Between a servo motor's housing and its power socket there has to be a sealed space for four leads, 2.4 mm thick, each with one turn of slack so that the socket can be lifted for soldering. Measure from the centre of the joint on the housing, a flat strip 43 mm wide. The housing is anodised, but its seat under this joint is bare metal. Four M3 threads lie there on a rectangle 24 mm across and 12 mm along the motor. A grommet 13.6 mm across sits 7.5 mm to the rear; an M4 earth screw sits 5.5 mm to the front, with a lug that reaches to 14 mm. The socket on top has a 39.5 mm square flange, four M3 screws on a 30 mm square, and a 25 mm insert whose solder cups hang 8 mm below. The part also carries the protective earth from housing to socket. It sees coolant at IP65, and a 1 mm gasket lies at each joint. Yearly need: 20,000.

This is a small hollow box with draftable walls, wanted by the thousand: a die-casting in A380, milled on both gasket faces.

It is 42 mm square, to stay on the strip, and 24 mm high. Above the 3.8 mm floor that leaves 20 mm for the slack turns and the solder cups. A window of 15.6 x 30 mm clears both grommet and earth lug.

Paint and rubber would break the earth path. Two bare feet, 0.8 mm high, therefore stand on the housing beside the window, with the four M3 screws passing through them. The same feet stop the 1 mm gasket at a fifth of squeeze. The screw seats are spot-faced bare too. From the block the earth goes on to the socket through the socket's screws: their threads in the block stay free of paint, and toothed washers under their heads cut through the paint of the socket.

The pocket is eight-sided, so its corners keep metal for the socket's threads. Below those threads, 5.5 mm cores from underneath take out the thick lumps that would otherwise cast porous.

CAD program (build123d, mm):

```python
"""Power block. z = 0 is its lower gasket face, 0.8 above the housing; x runs across the motor, y to its rear."""

from math import radians, sin, sqrt, tan
from build123d import *

DRAFT, CORE_DRAFT = 1, 2
CLEARANCE = {3: 3.4, 4: 4.5, 5: 5.5}
PITCH = {3: 0.5, 4: 0.7, 5: 0.8, 6: 1.0}
BLOCK_W = 42
BLOCK_H = 24
BLOCK_CORNER = 2.5
PLINTH_H, PLINTH_STEP = 2.2, 0.25
POCKET_W, POCKET_DIAGONAL, BLOCK_FLOOR, CORNER_CORES = 33.6, 35.5, 3.8, (32, 5.5, 14)
BLOCK_FEET, BLOCK_SEAT_D, BLOCK_SEAT = (30, 19), 7, 3.5  # bare feet and screw seats, which earth the block
WINDOW = (15.6, 30)
WINDOW_CORNER = 4
BLOCK_SCREWS = (24, 12)
GASKET_FITTED = 0.8
SOCKET_SCREWS = 30
M3_TAP_H = 6.1
M3_DRILL_H = 7


def lean(height, draft=DRAFT):
    """How far a drafted wall of that height leans."""
    return height * tan(radians(draft))


def corners(across, along=None):
    along = along or across
    return [(across / 2, along / 2), (-across / 2, along / 2), (-across / 2, -along / 2), (across / 2, -along / 2)]


def round_corner(before, corner, after):
    """Start, middle and end of the arc that rounds a corner (u, v, radius); a sharp corner (u, v) is its own start and end."""
    at = Vector(corner[:2])
    if len(corner) == 2:
        return [at]
    back, ahead = (Vector(before[:2]) - at).normalized(), (Vector(after[:2]) - at).normalized()
    half, radius = radians(back.get_angle(ahead) / 2), corner[2]
    return [at + back * (radius / tan(half)), at + (back + ahead).normalized() * (radius / sin(half) - radius), at + ahead * (radius / tan(half))]


def outline(points, plane=Plane.XY):
    """A closed sketch through corners (u, v), or (u, v, radius) where they are rounded."""
    bends = [round_corner(points[k - 1], p, points[(k + 1) % len(points)]) for k, p in enumerate(points)]
    edges = []
    for k, bend in enumerate(bends):
        if (bends[k - 1][-1] - bend[0]).length > 1e-6:
            edges.append(Edge.make_line(bends[k - 1][-1], bend[0]))
        if len(bend) == 3:
            edges.append(Edge.make_three_point_arc(*bend))
    with BuildSketch(plane) as sketch:
        add(Face(Wire(edges)))
    return sketch.sketch


def half_section(points):
    """The sketch of a round feature, through corners (radius, z)."""
    return outline(points, Plane.XZ)


def four_ways(points):
    """The corners of one side, repeated on all four."""
    turned = []
    for _ in range(4):
        turned += points
        points = [(-p[1], p[0], *p[2:]) for p in points]
    return turned


def pocket_corners():
    """The eight-sided pocket under a socket, which leaves metal for the four screws."""
    flat = POCKET_DIAGONAL / sqrt(2) - POCKET_W / 2
    return four_ways([(POCKET_W / 2, -flat, 3), (POCKET_W / 2, flat, 3)])


def tapped_hole(size, tapped, drilled):
    """A blind metric thread that goes down from z = 0, with the rest of its core hole."""
    core = (size - PITCH[size]) / 2
    with BuildPart() as hole:
        revolve(half_section([(0, 0), (size / 2, 0), (size / 2, -tapped), (core, -tapped), (core, -drilled), (0, -drilled - lean(core, 20))]), Axis.Z)
    return hole.part


def block_coring():
    spacing, diameter, depth = CORNER_CORES
    with BuildPart() as cores:
        with BuildSketch():
            with Locations(*corners(spacing)):
                Circle(diameter / 2)
        extrude(amount=depth, taper=3)
    return cores.part


def block_feet(height, stock=0.0):
    """Two feet beside the window; they pass through the gasket and stand on the housing."""
    with BuildPart() as feet:
        with BuildSketch():
            Rectangle(*(size + 2 * stock for size in BLOCK_FEET))
            Rectangle(WINDOW[0], BLOCK_W, mode=Mode.SUBTRACT)
        extrude(amount=-height)
    return feet.part


with BuildPart() as block:
    with BuildSketch():
        RectangleRounded(BLOCK_W, BLOCK_W, BLOCK_CORNER)
    extrude(amount=PLINTH_H, taper=DRAFT)
    with BuildSketch():
        RectangleRounded(BLOCK_W - 2 * PLINTH_STEP, BLOCK_W - 2 * PLINTH_STEP, BLOCK_CORNER - PLINTH_STEP)
    extrude(amount=BLOCK_H, taper=DRAFT)
    add(block_feet(GASKET_FITTED))
    add(block_coring(), mode=Mode.SUBTRACT)
    # Pocket for the leads, with a window and four screw holes in its floor
    extrude(outline(pocket_corners(), Plane.XY.offset(BLOCK_H)), BLOCK_FLOOR - BLOCK_H, taper=CORE_DRAFT, mode=Mode.SUBTRACT)
    fillet(block.faces().filter_by_position(Axis.Z, BLOCK_FLOOR - 0.1, BLOCK_FLOOR + 0.1).edges(), 0.5)
    with BuildSketch(Plane.XY.offset(BLOCK_FLOOR)):
        RectangleRounded(*WINDOW, WINDOW_CORNER)
    extrude(amount=-BLOCK_FLOOR, taper=CORE_DRAFT, mode=Mode.SUBTRACT)
    with Locations(*[(x, y, BLOCK_FLOOR) for x, y in corners(*BLOCK_SCREWS)]):
        CounterBoreHole(CLEARANCE[3] / 2, BLOCK_SEAT_D / 2, BLOCK_FLOOR - BLOCK_SEAT, BLOCK_FLOOR + GASKET_FITTED)
    with Locations(*[(x, y, BLOCK_H) for x, y in corners(SOCKET_SCREWS)]):
        add(tapped_hole(3, M3_TAP_H, M3_DRILL_H), mode=Mode.SUBTRACT)

result = block.part
```
